- 300 a year are needed of a tube that leads cables through the middle of a hollow robot joint and keeps the joint's grease away from them.
- Datum: the flat floor of the driven link's hub; depths run down from it into the joint.
- The tube fastens to this floor by four M5 threads on a 62 mm circle, and turns with the link at up to 60°/s. The hub's bore is 44 mm.
- Around it, the floor is free to 79 mm diameter.
- Reducer output, turning with it: 44.3 mm bore from 15.5 to 24 mm deep. Grease must not pass here.
- Fixed lip seal for a 44 mm shaft: 111 to 118 mm deep.
- The fixed gear case ends 126 mm deep, with a 47 mm hole.
- Inside pass a 33 mm cable bundle and, one at a time, 22 mm plugs. At the floor end a split plastic bush, 40 mm outside and 14 mm long, guides the bundle. Its top 2.3 mm flare out to 45 mm and must lie sunk in the tube's mouth.

The seal wants 44 mm outside and the bundle 33 mm inside. A 38 mm bore leaves a 3 mm wall and room for the cables to twist.

I turn it from C45 bar, because the lip seal needs a hard track. That zone is induction hardened and ground. Plastic or soft aluminium would wear there.

A flange 76 mm across and 4 mm thick takes the four M5 screws. The tube runs 128 mm below it, 2 mm past the gear case, so no cable touches the case's edge. That far mouth flares from 38 to 41 mm for the same reason.

An O-ring groove 19 mm below the flange seals against the reducer's output. It is 1.5 mm deep and leaves 1.5 mm of wall. The 40 mm seat for the bush reaches only 10 mm below the flange's underside, so it doesn't thin the wall behind the groove.

CAD program (build123d, mm):

```python
"""Large cable tube. The hub's floor, under the flange, is at z = 38; depths run down from it, toward -z."""

import math
from collections import namedtuple
from functools import cache
from types import SimpleNamespace as Sizes
from build123d import *

THREAD = {3: (0.5, 3.4, 6.5, 5.5, 3, 2.5), 4: (0.7, 4.5, 8, 7, 4, 3), 5: (0.8, 5.5, 9.5, 8.5, 5, 4), 6: (1, 6.6, 11, 10, 6, 5),
          8: (1.25, 9, 14, 13, 8, 6), 10: (1.5, 11, 18, 16, 10, 8), 12: (1.75, 13.5, 20, 18, 12, 10), 16: (2, 17.5, 26, 24, 16, 14), 20: (1.5,)}  # M20: fine, for fittings
PLAY = 0.04
RING_WIDE, RING_DEEP = 2.7, 1.5  # the groove of a 2 mm O-ring
LARGE = Sizes(
    flange=214, flange_t=16, pilot=178, depth=40, case_circle=196, case_m=8, case_screw=25, bulkhead=28, dowel=8,
    output=168, face=24, floor=38, out_circle=102, out_m=12, out_n=12, out_screw=40, carrier=144, spot=126, feed=(0, -80), train="Large",
    sleeve=86, bore=47, sleeve_circle=72, sleeve_m=5, sleeve_screw=16,
    module=2, teeth=60, pinion=24, wide=17, hub=55, bearing=(55, 72, 9), seal=(44, 60, 7), shaft=19, pinion_hub=36,
    case_t=48, case_half=71, case_corner=30, ties=(92, 122), bolt_m=6, bolt_screw=55, pocket=128, frame=110,
    tube=44, tube_bore=38, tube_flange=76, tube_circle=62, comb=40, foot=(50, 14), bracket=56, leg=32, grease=(-25, 48))
SMALL = Sizes(
    flange=170, flange_t=14, pilot=140, depth=36, case_circle=156, case_m=6, case_screw=20, bulkhead=24, dowel=6,
    output=132, face=22, floor=36, out_circle=82, out_m=10, out_n=10, out_screw=35, carrier=110, spot=102, feed=(0, -62), train="Small",
    sleeve=66, bore=36, sleeve_circle=55, sleeve_m=4, sleeve_screw=16,
    module=1.5, teeth=56, pinion=28, wide=15, hub=40, bearing=(40, 52, 7), seal=(34, 46, 7), shaft=16, pinion_hub=32,
    case_t=44, case_half=54, case_corner=20, ties=(84, 84), bolt_m=5, bolt_screw=50, pocket=92, frame=80,
    tube=34, tube_bore=28, tube_flange=62, tube_circle=50, comb=30, foot=(42, 11), bracket=42, leg=26, grease=(-16, 34))
HEAVY = Sizes(**vars(LARGE) | dict(
    flange=280, flange_t=26, pilot=236, depth=64, case_circle=258, case_m=10, case_screw=35,
    output=224, face=34, floor=58, out_circle=170, out_screw=50, carrier=200, spot=196, feed=(60, 85)))
DRIVES = {"Heavy": HEAVY, "Large": LARGE, "Small": SMALL}
TUBE_FLANGE = 4
BUSH_LONG = 14
SHAFT_COLLAR = 10
for s in DRIVES.values():
    s.offset = s.module * (s.teeth + s.pinion) / 2
    s.gear_top = -s.depth - 4
    s.pocket_floor = s.gear_top - s.wide - 2
    s.back = -s.depth - s.case_t
    s.tube_ring = s.face - 5
    s.dowel_at = (s.out_circle / 2 + 8, 0)
    s.pinion_foot = s.back + SHAFT_COLLAR
    s.pinion_bore = s.module * (s.pinion + 2) + 4
    s.case_boss = 2 * s.offset + s.pinion_bore + 9
CUT = Mode.SUBTRACT


def sind(a):
    return math.sin(math.radians(a))


def cosd(a):
    return math.cos(math.radians(a))


def around(circle, count, first=0, at=(0, 0)):
    """Points on a bolt circle."""
    return [(at[0] + circle / 2 * cosd(first + 360 * k / count), at[1] + circle / 2 * sind(first + 360 * k / count)) for k in range(count)]


def profile(corners, inset=0):
    """A polygon through (x, y) or (x, y, corner radius), set in by inset."""
    points = [Vector(*c[:2]) for c in corners]
    way = math.copysign(1, sum(a.cross(b).Z for a, b in zip(points, points[1:] + points[:1])))
    moved, radii = [], []
    for k, c in enumerate(corners):
        a, b = (points[k] - points[k - 1]).normalized(), (points[(k + 1) % len(points)] - points[k]).normalized()
        moved.append(points[k] + Vector(0, 0, way).cross(a + b) * (inset / (1 + a.dot(b))))
        radii.append(max(c[2] - math.copysign(1, way * a.cross(b).Z) * inset, 3) if len(c) > 2 else 0)
    with BuildSketch() as outline:
        Polygon(*moved[::int(way)], align=None)
        for point, radius in zip(moved, radii):
            if radius:
                fillet(outline.vertices().sort_by_distance(point)[0], radius)
    return outline.sketch


def turned(outline, plane=Plane.XY):
    """An outline of (diameter, z) revolved about a plane's normal."""
    with BuildPart() as body:
        revolve(Plane.XZ * profile([(d / 2, z) for d, z in outline]), Axis.Z)
    return body.part.transform_shape(plane.reverse_transform)


def disc(d, start, end, plane=Plane.XY, bore=0):
    return turned([(bore, start), (d, start), (d, end), (bore, end)], plane)


Holes = namedtuple("Holes", "plane points kind d depth bore sunk", defaults=(0, 0))


def clear(plane, points, m, depth, sunk=0):
    return Holes(plane, points, "plain", THREAD[m][1], depth, THREAD[m][2] if sunk else 0, sunk)


def drill_for(holes):
    """The drill's diameter, and how deep its full diameter goes."""
    if holes.kind == "tapped":
        return round(holes.d - THREAD[holes.d][0] + 0.001, 1), holes.depth + 2 * THREAD[holes.d][0]
    return (holes.d - 0.2, holes.depth + 0.15) if holes.kind == "reamed" else (holes.d, holes.depth)


def drilled(*groups):
    """What the drills, taps and reamers take away."""
    tools = []
    for holes in groups:
        d, deep = drill_for(holes)
        outline = [(0, 3), (holes.bore, 3), (holes.bore, -holes.sunk), (holes.d, -holes.sunk)] if holes.sunk else [(0, 1), (holes.d, 1)]
        outline += [(holes.d, -holes.depth)] + ([(d, -holes.depth), (d, -deep)] if deep > holes.depth else []) + [(0, -deep - 0.3 * d)]
        tool = turned(outline).solid()
        tools += [Location(holes.plane) * Pos(*place) * tool for place in holes.points]
    return tools


def ring_groove(bore, z):
    """Round a spigot, for the 2 mm O-ring that seals it in its bore."""
    return disc(bore + 2, z - RING_WIDE / 2, z + RING_WIDE / 2, bore=bore - 2 * RING_DEEP)


def tube_outline(s):
    """Outside from the far end to the flange, then inside from the mouth back; the far mouth is flared for the cables."""
    top, end, od = s.floor + TUBE_FLANGE, s.back - 2, s.tube - PLAY
    return [(od - 2, end), (od, end + 3), (od, s.floor), (s.tube_flange, s.floor), (s.tube_flange, top),
            (s.comb + 5, top), (s.comb, top - 2.5), (s.comb, top - BUSH_LONG), (s.tube_bore, top - BUSH_LONG), (s.tube_bore, end + 6), (od - 3, end)]


def tube_flange_holes(s):
    return clear(Plane.XY.offset(s.floor + TUBE_FLANGE), around(s.tube_circle, 4, 45), 5, TUBE_FLANGE + 0.5)


@cache
def cable_tube(size):
    with BuildPart() as tube:
        add(turned(tube_outline(DRIVES[size])))
        add(ring_groove(DRIVES[size].tube, DRIVES[size].tube_ring), mode=CUT)
        add(drilled(tube_flange_holes(DRIVES[size])), mode=CUT)
    return tube.part


result = cable_tube('Large')
```
